Each pump of our hydraulic jack has two check balls, one above the other in a vertical bore of an aluminium block. I want one piece with the seats for both.

Datum is the shoulder at the bottom of the bore. The bore is 10 mm, reamed, and a 7 mm suction hole opens below the shoulder. The pump's 5 mm passage enters from one side at 8.5 mm. Oil leaves for the cylinder through a 4 mm hole centred at 20 mm. The inlet ball is 5.5 mm, the outlet ball 8 mm. A plug's stem stops the outlet ball when its top is at 25.3 mm.

Pressure above the outlet ball reaches 80 MPa while the pump sucks. The larger pump draws 15.7 mL in about half a second. Nothing may leak past the outside. Two a jack: 6,000 a year.

Balls at 80 MPa would dent aluminium, so the seats are turned in 42CrMo4. The piece is 16 mm long and 10.05 mm in diameter, pressed 0.05 mm tight into the bore, with a 1 mm lead-in.

The upper edge of a 6.5 mm bore seats the outlet ball. Below, the drill's cone runs down to a 4 mm hole, 5 mm above the shoulder, and that edge seats the inlet ball. The outlet ball also limits the inlet ball's lift, so no cage is needed. The fast pump's oil passes the 4 mm hole at about 2.5 m/s.

A 5 mm side port faces the pump's passage. It leaves about 5 mm of press fit above and below, which seals pump from cylinder and from suction.

80 MPa on the whole top pushes down with 6.3 kN. The shoulder carries that on a ring from 7 to 9 mm, at about 250 MPa, which a strong forged aluminium stands.

The part in FreeCAD (millimetres):

```python
"""Check seat. Steel seats for both balls of a pump, pressed in with the port toward it.

Heights are the block's: the shoulder at the bottom of the bore is at z = 38.
"""

from math import radians, tan
import FreeCAD as App
import Part
from FreeCAD import Vector

CHECK_D = 10
CHECK_Z = (38, 54)
INLET_Z = 43
MIDDLE_Z = 46.5
INLET = (5.5, 4)
OUTLET = (8, 6.5)
POINT = tan(radians(31)) / 2  # length of a drill's point, in diameters

CHECK_SEAT = [(CHECK_D - 1, CHECK_Z[0]), (CHECK_D + 0.05, CHECK_Z[0] + 1), (CHECK_D + 0.05, CHECK_Z[1])]
CHECK_BORES = [(INLET[1], CHECK_Z[0]), (INLET[1], INLET_Z),
               (OUTLET[1], INLET_Z + POINT * (OUTLET[1] - INLET[1])), (OUTLET[1], CHECK_Z[1])]

points = [Vector(d / 2, 0, z) for d, z in CHECK_SEAT + CHECK_BORES[::-1]]
profile = Part.Face(Part.makePolygon(points + points[:1]))
seat = profile.revolve(Vector(0, 0, 0), Vector(0, 0, 1), 360)

# The port opens into the bore from one side only
CHECK_PORT = Part.makeCylinder(5 / 2, 1 + 4, Vector(-CHECK_D / 2 - 1, 0, MIDDLE_Z), Vector(1, 0, 0))

result = seat.cut(CHECK_PORT)
Part.show(result)
```
